A robot figure's face is a separate shell; we still need the hair that covers the head's top and back. Heights are from the floor, y is rearward from the head's axis, in mm.

The face, a ball of 208 radius, offers these seats:
- A level shelf at 1,237, from y = -17 backward, with two 5 mm pins standing up at (±100, 30).
- A cheek wall from y = -107 at 1,404, leaning back 15° on its way down, straight for 70 and then curving back to the shelf's front edge, with M5 threads at x = ±32, 62 down the slope from its upper edge, square to the wall.
- From the cheek wall's upper edge the face's top falls 7° forward, to about 1,392 in front; the hair's brim juts over it.

A bow with a ring foot 76 across is bonded on at y = 133, height 1,525, leaning back 30°, centred by a stud under 10 mm thick. Guests may pull it with 50 N.

No screws may show in front. Lamp boards lie ahead of the cheek wall and are reached through openings in it, so the hair must come off. Stay below 1,700. 200 a year.

The hair is a large closed skin with little load, so it is rotationally moulded in PA6, 3 mm thick, and painted. Its outside is a flattened ball of 232 radius, 24 more than the face, so it reads as hair over a head. The top is at 1,560.

Its underside copies the shelf, the cheek wall and the face's sloping top. Two 6 mm holes drop over the pins with 0.5 mm of play all round; they locate the rear while two screws pull the front against the cheek.

Those screws go in from inside. Their axes rise backward at 15° and leave the head at about 1,427, so a back opening of 188 x 140, centred at 1,371, lets a long key reach them. A hatch covers it, held in two inserts above and below. Nothing shows in front.

A 10 mm hole, square to the surface, centres the bow's stud. The skin round it stays whole, because the bond there takes the pull. Under the bow's foot the paint is sanded off and the bare PA6 flamed and primed, or the bond would hold no better than the paint.

The model, in CadQuery:

```python
"""Helmet."""

import math
import cadquery as cq

SIDES = (1, -1)  # the robot's left, then its right
CLEAR = {3: 3.4, 4: 4.5, 5: 5.5, 6: 6.6, 8: 9}  # ISO 273 clearance holes
WALL = 3
EDGE_R = 6
HEIGHT = 1560
OPENING_R = 14
HATCH_SCREW_INSET = 10
INSERT_D = 4
HELMET_R, HELMET_RISE, HELMET_Y = 232, 192, 0
BRIM_Z, BRIM_DIP, TEMPLE_Y, CHEEK_LEAN, CHEEK_LENGTH, JAW_Y, JAW_Z = 1404, 7, -107, 15, 70, -17, 1237
HEAD_HATCH = (224, 178, 1371)
HEAD_OPENING = (188, 140, 1371)
HELMET_SCREW_X = 32
HELMET_SCREW_DROP = 62
HELMET_PINS, HELMET_PIN = [(s * 100, 30) for s in SIDES], (5, 12)
BOW_LEAN = 30
BOW_STUD = 10
ARM_X = 290


def at(point, z_dir=(0, 0, 1)):
    return cq.Location(cq.Plane(origin=point, xDir=(1, 0, 0), normal=z_dir))


def on_surface(z):
    """The place at height z on the back of the helmet ball; z points outward."""
    rise = z - (HEIGHT - HELMET_RISE)
    reach = HELMET_R * math.sqrt(1 - (rise / HELMET_RISE) ** 2)
    return at((0, HELMET_Y + reach, z), (0, reach / HELMET_R, rise * HELMET_R / HELMET_RISE ** 2))


def hatch_screws(hatch):
    _, height, z = hatch
    return [on_surface(z + s * (height / 2 - HATCH_SCREW_INSET)) for s in SIDES]


CHEEK = cq.Location((0, TEMPLE_Y, BRIM_Z), (CHEEK_LEAN - 90, 0, 0))  # z points into the helmet, y down the cheek
HELMET_SCREWS = [CHEEK * cq.Location((s * HELMET_SCREW_X, HELMET_SCREW_DROP, 0)) for s in SIDES]


def hair_side(grow=0):
    """All that lies above the brim and behind the cheeks."""
    far, lean = 2 * HELMET_R, math.radians(CHEEK_LEAN)
    cheek = (TEMPLE_Y + CHEEK_LENGTH * math.sin(lean), BRIM_Z - CHEEK_LENGTH * math.cos(lean))
    outline = (
        cq.Workplane("YZ", origin=(-far, 0, 0))
        .polyline([
            (JAW_Y, JAW_Z),
            (far, JAW_Z),
            (far, HEIGHT + far),
            (-far, HEIGHT + far),
            (-far, BRIM_Z - (far + TEMPLE_Y) * math.tan(math.radians(BRIM_DIP))),
            (TEMPLE_Y, BRIM_Z),
            cheek,
        ])
        .tangentArcPoint((JAW_Y, JAW_Z), relative=False)
        .close()
        .val()
    )
    corners = [v for v in outline.Vertices() if min(abs(v.Y - TEMPLE_Y), abs(v.Y - JAW_Y)) < 1e-3]
    side = cq.Workplane("YZ", origin=(-far, 0, 0)).add(outline.fillet2D(2 * EDGE_R, corners)).toPending()
    if grow:
        side = side.offset2D(grow)
    return side.extrude(2 * far)


def helmet_ball(grow=0):
    radius, rise = HELMET_R + grow, HELMET_RISE + grow
    plane = cq.Plane(origin=(0, HELMET_Y, HEIGHT - HELMET_RISE), xDir=(0, -1, 0), normal=(-1, 0, 0))
    return (
        cq.Workplane(plane)
        .moveTo(0, -rise)
        .ellipseArc(radius, rise, 270, 360)
        .ellipseArc(radius, rise, 0, 90)
        .close()
        .revolve(360, (0, 0), (0, 1))
    )


def helmet_body(grow=0):
    body = helmet_ball(grow).intersect(hair_side(grow))
    dome = max(body.faces().vals(), key=lambda f: f.Area())
    rim = [e for e in dome.Edges() if e.Center().z < BRIM_Z - grow + 1]
    return body.newObject(rim).fillet(EDGE_R + grow)


def window(width, height, z, radius=OPENING_R):
    """A rounded rectangle, cut out towards the back."""
    return (
        cq.Workplane("XZ", origin=(0, 0, z))
        .rect(width, height)
        .extrude(-ARM_X)
        .edges("|Y")
        .fillet(radius)
    )


def bow_place():
    lean = math.radians(BOW_LEAN)
    reach = math.hypot(HELMET_R * math.sin(lean), HELMET_RISE * math.cos(lean))
    return cq.Location(
        (0,
         HELMET_Y + HELMET_R ** 2 * math.sin(lean) / reach,
         HEIGHT - HELMET_RISE + HELMET_RISE ** 2 * math.cos(lean) / reach),
        (-BOW_LEAN, 0, 0),
    )


def helmet_holes():
    return [(INSERT_D, 6, hatch_screws(HEAD_HATCH)),
            (BOW_STUD, 6, [bow_place()]),
            (HELMET_PIN[0] + 1, 6, [at((x, y, JAW_Z), (0, 0, -1)) for x, y in HELMET_PINS]),
            (CLEAR[5], 6, HELMET_SCREWS)]


helmet = helmet_body().cut(helmet_body(-WALL)).cut(window(*HEAD_OPENING))
for d, depth, places in helmet_holes():
    for place in places:
        helmet = helmet.cut(cq.Workplane(cq.Plane(place)).cylinder(2 * depth, d / 2))

result = helmet
```
